This part closes the top of a mortar hopper and centres it under the auger's bearing housing. Everything is measured from the auger's axis.

Above lies a flat steel floor plate, and the part is clamped against its underside. The housing's 89.9 mm spigot comes through and ends 15 mm below the top of the 10 mm floor. Four M8 screws on a 98 mm square go up through your part into the housing. The hopper's rim, 8 mm thick with a 396 mm bore, is pushed up around it and must find its centre within 0.4 mm. An M18 level sensor looks down at 130 mm from the axis, square to two sides of the screw pattern.

Wet, alkaline mortar splashes it, and it is hosed down every shift. The hopper is vented. Six a year.

Mortar and daily washing call for 304 stainless, passivated. A flat laser-cut disc does the whole job.

Its outside is 395.7 mm, 0.3 mm under the rim's bore, so the hopper can sit 0.15 mm off the lid's centre. The 90.2 mm middle hole has the same 0.3 mm of play on the housing's spigot. The two add up to 0.3 mm at worst, inside the 0.4 mm. A tighter fit would jam with grit.

Thickness is 5 mm, the length of spigot below the floor. The floor backs the lid and the vented hopper puts no pressure on it, so it needs no ribs. Four 9 mm holes pass the M8 screws, and a 20 mm hole clears the sensor.

The part in FreeCAD (millimetres):

```python
"""Hopper lid."""

import FreeCAD as App
import Part
from FreeCAD import Vector

CLEAR = {3: 3.2, 4: 4.5, 5: 5.5, 6: 6.6, 8: 9, 10: 11, 12: 13.5, 16: 17.5, 20: 24}
AUGER_DRIVE = dict(flange=160, t=12, pilot=80, screw=8, off=49, frame=80, motor=190)
LEVEL_AT = (0, -130)
LID_T, LID_PLAY = 5, 0.3  # the lid sits on the spindle housing's spigot and centres the rim
HOPPER_D = 400
HOPPER_T = 2
HOPPER_BORE = HOPPER_D - 2 * HOPPER_T
HOUSING_SPIGOT = 90


def around(centre, points):
    return [(centre[0] + x, centre[1] + y) for x, y in points]


def corners(x, y):
    return [(i * x, j * y) for i in (-1, 1) for j in (-1, 1)]


def drive_holes(drive, centre=(0, 0)):
    return around(centre, corners(drive["off"], drive["off"]))


def disc(radius, at=(0, 0)):
    return Part.makeCylinder(radius, LID_T, Vector(at[0], at[1], -LID_T / 2))


lid = disc((HOPPER_BORE - LID_PLAY) / 2)
holes = [disc(HOUSING_SPIGOT / 2 + 0.1)]
holes += [disc(CLEAR[8] / 2, p) for p in drive_holes(AUGER_DRIVE)]
holes.append(disc(10, LEVEL_AT))
lid = lid.cut(holes)

result = lid
Part.show(result)
```
